This piston drives a gripper's wedge up and down by air. Datum: its lower stop plane, z = 0, on the axis, with the piston down.
- Bore 105 mm, roof at z = 31, stroke 18.5 mm, 80 mm/s, 7 bar on either side.
- The air that drives the piston down enters by a 3.5 mm hole in the bore's wall, centred at z = 26, and a recess from there up to the roof. The seal must stay below both, even at the top stop.
- From the roof hangs a 40 mm boss, 12.2 mm long, with a 2 mm radius at its root.
- Below z = 0 the cap has a dish 90 mm across, narrowing to 75.6 mm at z = −12.5, with a 22 mm pocket in its floor, down to z = −15.5, for the head of the stem's bolt.
- The wedge's 25 mm stem ends at z = −2.5, with an M10 thread. A 3 mm pin stands 3 mm out of its end at radius 8.5, angle 0°.
- Two 8 × 5 mm magnets must face switches outside the bore at 50° and 70°, and stay there.
- An air-tight joint to the stem; greased once, at assembly.
- 300 a year.

The hanging boss decides the shape. At the top stop it would strike a flat piston, so the middle is a cup 46 mm across, with its floor level with the rim's underside. That floor comes within 0.3 mm of the boss. The metal for the stem's seat hangs below as a 64 mm hub, in the cap's dish.

It is 6061-T6, turned from bar with rim, grooves and stem seat in one chucking, so that they share an axis, then drilled and hard anodised. The rim is 0.5 mm smaller than the bore: only the seal and a PTFE guide ring touch it. A raised land, 0.5 mm high, meets the roof and leaves the air room to spread.

The stem sits 2.5 mm deep. Under it 5.5 mm of metal passes the air's push to the bolt: 5,720 N around a 16 mm sealing washer is 21 MPa in shear. A 3.3 mm hole takes the stem's pin, which keeps the magnets facing their switches.

The part in CadQuery (millimetres):

```python
"""Piston."""

import cadquery as cq

SWITCH_SIDE = 60
LEAD_IN, SMALL_LEAD = 0.5, 0.3
CLEARANCE = {"M5": 5.5, "M6": 6.6, "M8": 9, "M10": 10.5}
BORE_D = 105
STEM_BORE = 25
PISTON_H, PISTON_PLAY, PISTON_STOP_D, PISTON_STOP_H = 12.5, 0.5, 80, 0.5
PISTON_GROOVE_D = 98.8
PISTON_GROOVE_W = 4.15
PISTON_GROOVE_Z = 1.2
BAND_GROOVE_D = 101.9
BAND_GROOVE_Z = 6.6
CUP_D, HUB_D, HUB_H, HUB_ROOT = 46, 64, 12, 2  # the cup takes the body's boss, and its floor is level with the rim's underside
STEM_SEAT_DEPTH, BOLT_SEAT_D, BOLT_SEAT_Z = 2.5, 19, -8
MAGNET_H = 5
MAGNET_R = 45.5
MAGNET_SPREAD = 10
MAGNET_POCKET_D = 8.2
KEY_PIN_R = 8.5
KEY_PIN_DEPTH = 3
KEY_PIN_SLIP_D = 3.3

# z = 0 is the rim's underside and lower stop, the raised land its upper one; only the guide ring and the seal touch the bore
rim, top, hub, cup = (BORE_D - PISTON_PLAY) / 2, PISTON_H - PISTON_STOP_H, HUB_D / 2, CUP_D / 2
bolt, seat, stem = CLEARANCE["M10"] / 2, BOLT_SEAT_D / 2, STEM_BORE / 2
grooves = [corner for d, z in ((PISTON_GROOVE_D, PISTON_GROOVE_Z), (BAND_GROOVE_D, BAND_GROOVE_Z))
           for corner in ((rim, z), (d / 2, z), (d / 2, z + PISTON_GROOVE_W), (rim, z + PISTON_GROOVE_W))]

# half a section, (radius, z), to revolve about Z
section = [
    (bolt, BOLT_SEAT_Z), (seat, BOLT_SEAT_Z), (seat, LEAD_IN - HUB_H), (seat + LEAD_IN, -HUB_H),
    (hub - LEAD_IN, -HUB_H), (hub, LEAD_IN - HUB_H), (hub, -HUB_ROOT), (hub + HUB_ROOT, 0), (rim - SMALL_LEAD, 0),
    (rim, SMALL_LEAD), *grooves, (rim, top - LEAD_IN), (rim - LEAD_IN, top), (PISTON_STOP_D / 2 + PISTON_STOP_H, top),
    (PISTON_STOP_D / 2, PISTON_H), (cup + LEAD_IN, PISTON_H), (cup, PISTON_H - LEAD_IN), (cup, HUB_ROOT), (cup - HUB_ROOT, 0),
    (stem + SMALL_LEAD, 0), (stem, -SMALL_LEAD), (stem, -STEM_SEAT_DEPTH), (bolt, -STEM_SEAT_DEPTH),
]

piston = cq.Workplane("XZ").polyline(section).close().revolve(360, (0, 0, 0), (0, 1, 0))

# magnet pockets
piston = (
    piston.copyWorkplane(cq.Workplane("XY", origin=(0, 0, top)))
    .polarArray(MAGNET_R, SWITCH_SIDE - MAGNET_SPREAD, 2 * MAGNET_SPREAD, 2)
    .cskHole(MAGNET_POCKET_D, MAGNET_POCKET_D + 2 * SMALL_LEAD, 90, MAGNET_H)
)

# key pin hole
piston = (
    piston.copyWorkplane(cq.Workplane("XY", origin=(0, 0, -STEM_SEAT_DEPTH)))
    .pushPoints([(KEY_PIN_R, 0)])
    .cskHole(KEY_PIN_SLIP_D, KEY_PIN_SLIP_D + 2 * SMALL_LEAD, 90, KEY_PIN_DEPTH + SMALL_LEAD)
)

result = piston
```
